Design the axle that joins both wheels of a toy robot and turns with them at up to 55 rpm. From the robot's middle, two plain bearings of 2.2 mm bore lie at 21.7 to 23.7 mm on the left and 21.5 to 23.7 mm on the right. The wheels' hubs have blind bores that end at ±51.5 mm and grip with a 1.76 mm land, 2 mm long. A gear with a 1.96 mm land is pushed on from the left until its flat face stops at -26.1 mm; it brings up to 0.08 N m. Collars of 1.9 mm bore also pass over each end. The axle goes in from the left with the gear already on it; plates with 3.5 mm holes then close over both ends. A hand on the robot puts 10 N on each wheel, at ±53.75 mm, and the robot gets dropped. Yearly need: 20,000.

Bending decides the material. At a bearing the stress is 10 N x 31.2 mm / 0.785 mm³ = 397 MPa on a 2 mm shaft, so I use bolt steel hardened to 35 HRC, which leaves more than half its strength for drops.

Cold heading forms the axle from drawn wire. It upsets a flange of 3.2 mm without cutting the rest of the 103 mm length down from thicker bar. The flange is 2 mm long and stops the gear at its place. It stands 0.4 mm off the left bearing, where it can also limit end float.

The last 2.4 mm at each end is 1.8 mm thick. This fits the hubs' lands, and lets gear and collars pass over the ends without scraping. Straight knurls on both ends and beside the flange carry the torque into the plastic. A smooth axle would hold the gear by friction alone. In acetal, the land's 0.04 mm grip presses with about 35 MPa; on 12.6 mm² and at a friction of 0.2 that holds 88 N, or 0.088 N m at 1 mm radius. Once the plastic relaxes to half, 0.044 N m is left, and a smooth axle could slip under the gear's 0.08 N m. The knurl must take the missing 36 N. If its 18 ridges bit the whole 0.02 mm deep along 2 mm, they would press with 36 N / 0.72 mm² = 50 MPa, where acetal yields at about 65 MPa. But plastic that sinks into the grooves is stretched less and grips less, so both can't be had in full, and at half the depth it is already 36 N / 0.36 mm² = 100 MPa. The sum therefore doesn't prove the hold. Before the 20,000 are ordered, gears on sample axles must hold 0.08 N m after a week at 60 °C; if one slips, the knurl beside the flange must stand higher.

The knurls are rolled before hardening, to 1.8 mm over the crests along the last 2.4 mm of each end, and 2 mm over the crests for 2.5 mm to the left of the flange. Their grooves are only 0.1 mm deep, to spare the axle: beside the flange the stress is 10 N x 27.65 mm / 0.704 mm³ = 393 MPa, no more than at a bearing.

The model, in build123d:

```python
"""Axle."""

from build123d import *

T = 2.5
LEAD_IN = 0.3
TRACK = 110
HUB_FLOOR = 1  # ends the hub's bore, and stops it on the axle's end
AXLE_D, AXLE_L = 2, TRACK - 2 * (T + HUB_FLOOR)
AXLE_END_D, AXLE_END_L, AXLE_STEP_L = 1.8, 2.4, 0.2  # the hubs' knurls stay under the bores that pass over them
AXLE_FLANGE_D = 3.2  # stops the gear, and can meet the left bearing
KNURL_RIDGES, KNURL_DEPTH = 18, 0.1  # deeper grooves would weaken the axle beside the flange
GEAR_KNURL_L = 2.5
SEAT_L = 6
INSIDE = 65
GEAR_FLOAT = 0.4  # each way: the gear's boss meets the left plate, the axle's flange the left bearing
GEAR_X = SEAT_L + GEAR_FLOAT - INSIDE / 2
CHEEK_X = 21.5
CHEEK_T = 2.2
AXLE_FLANGE_L = -GEAR_X - CHEEK_X - CHEEK_T - GEAR_FLOAT


def stepped(*steps):
    """Half section of a bore or a shaft about Z, through steps of (diameter, z)."""
    with BuildSketch(Plane.XZ) as sketch:
        Polygon((0, steps[0][1]), *[(d / 2, z) for d, z in steps], (0, steps[-1][1]), align=None)
    return sketch.sketch


def axle_steps():
    """Diameter and place along the axle, from its left end to its right."""
    tip, shoulder = AXLE_L / 2, AXLE_L / 2 - AXLE_END_L
    end = [(AXLE_D, shoulder - AXLE_STEP_L), (AXLE_END_D, shoulder), (AXLE_END_D, tip - LEAD_IN), (AXLE_END_D - LEAD_IN, tip)]
    flange = [(AXLE_D, GEAR_X), (AXLE_FLANGE_D, GEAR_X), (AXLE_FLANGE_D, GEAR_X + AXLE_FLANGE_L), (AXLE_D, GEAR_X + AXLE_FLANGE_L)]
    return [*[(d, -z) for d, z in reversed(end)], *flange, *end]


with BuildPart() as axle:
    revolve(stepped(*axle_steps()), Axis.Z)
    # Straight knurls for the hubs and the gear, with their crests on the axle's own diameters
    for d, z, length in (
        (AXLE_END_D, -AXLE_L / 2, AXLE_END_L),
        (AXLE_D, GEAR_X - GEAR_KNURL_L, GEAR_KNURL_L),
        (AXLE_END_D, AXLE_L / 2 - AXLE_END_L, AXLE_END_L),
    ):
        with BuildSketch(Plane.XY.offset(z)):
            with PolarLocations(d / 2, KNURL_RIDGES):
                RegularPolygon(KNURL_DEPTH, 4)
        extrude(amount=length, mode=Mode.SUBTRACT)

result = axle.part
```
